- A lid in a machine's control door that folds down through 90° and then serves as the keyboard's shelf.
- Datum: middle of its opening, 503 wide and 199 high, on the door's outer face. Closed, the flap is flush with that face.
- Behind the door two cheeks 502 mm apart carry M5 pivot screws, with a 1 mm friction washer at each side. The axis lies 86 below the middle and 13.5 behind the face, so also 13.5 above the opening's lower edge. The space behind is 45 deep.
- The keyboard, 440 x 120 x 16 mm and 0.5 kg, sits on the inside, its centre 2 below the middle. An ear at each end takes an M4 stud on the flap, with a nut; the studs are 422 apart, also 2 below the middle.
- A 12 mm cam lock sits 77 above the middle. Its cam turns upward, 12 to 14 mm behind the face.
- Hands rest on the open flap's free edge with 50 N.
- Clean room, daily use, 30 a year.

The flap is lid and shelf in one, so it needs a flat face and firm pivots. I fold it from 1.5 mm DC01 steel, 500 x 196 mm, which leaves 1.5 mm round it in the opening and room for both washers. It is laser-cut and powder-coated. The keyboard's two M4 x 8 studs are welded to the inside before coating, with their threads masked; the program leaves them out.

The end flanges are 26 mm deep and hold the pivots 13.5 mm behind the face, in 6.4 mm holes for pressed-in M5 nuts. The long flanges are only 10 mm deep, so the lock's cam passes behind the upper one with 2 mm to spare.

No separate stop is needed. The axis is as far behind the face as it is above the opening's lower edge, so at 90° the face comes to rest on that edge.

Resting hands then lever on the pivots: 50 x 170 / 13.5 = 630 N, or 315 N each. In 1.5 mm sheet that is 315 / (6.4 x 1.5) = 33 MPa.

On the open flap the upper flange points up, so the hands rest on its cut edge, which is only 1.5 mm wide. Left square from the laser, its corners would dig into them. So both are rounded to 0.5 mm along the whole length before coating, which leaves 0.5 mm flat between them.

CAD program (FreeCAD, mm):

```python
"""Keyboard flap."""

import FreeCAD as App
import Part
from FreeCAD import Vector

SHEET = 1.5
DOOR_GAP = 1.5
FLAP = (500, 196)
FLAP_DEPTH = 26
FLAP_SIDE_DEPTH = 10
FLAP_PIVOT = (12 - FLAP[1] / 2, -12 - DOOR_GAP)  # above the flap's middle, and out of its face
FLAP_LOCK_Y = 77
HAND_EDGE_RADIUS = 0.5  # hands rest on the upper flange's cut edge when the flap is open


def rounded_block(width, length, bottom, top, radius):
    """A block centred on the Z axis, with its two top edges along Y rounded."""
    block = Part.makeBox(width, length, top - bottom, Vector(-width / 2, -length / 2, bottom))
    edges = [e for e in block.Edges
             if abs(e.CenterOfMass.y) < 1e-6 and abs(e.CenterOfMass.z - top) < 1e-6]
    return block.makeFillet(radius, edges)


def folded(width, length, depth, t):
    """Sheet bent into a channel along Y, with its outer face on z = 0. The inside radius is t."""
    outer = rounded_block(width, length, -depth, 0, 2 * t)
    inner = rounded_block(width - 2 * t, length, -depth, -t, t)
    return outer.cut(inner)


def pan(size, depth, t=SHEET, side_depth=None):
    """A tray with its outer face on z = 0 and four flanges toward -z, notched at the corners."""
    ends = folded(size[0], size[1] - 5 * t, depth, t)
    sides = folded(size[1], size[0] - 5 * t, side_depth or depth, t)
    sides.rotate(Vector(0, 0, 0), Vector(0, 0, 1), 90)
    return ends.fuse(sides).removeSplitter()


part = pan(FLAP, FLAP_DEPTH, side_depth=FLAP_SIDE_DEPTH)
hand_edges = [e for e in part.Edges
              if abs(e.CenterOfMass.x) < 1e-6 and abs(e.CenterOfMass.z + FLAP_SIDE_DEPTH) < 1e-6 and e.CenterOfMass.y > 0]
part = part.makeFillet(HAND_EDGE_RADIUS, hand_edges)
pivot_holes = Part.makeCylinder(6.4 / 2, FLAP[0] + 2, Vector(-FLAP[0] / 2 - 1, *FLAP_PIVOT), Vector(1, 0, 0))
lock_hole = Part.makeCylinder(12.2 / 2, SHEET + 2, Vector(0, FLAP_LOCK_Y, -SHEET - 1))

result = part.cut(pivot_holes).cut(lock_hole)
Part.show(result)
```
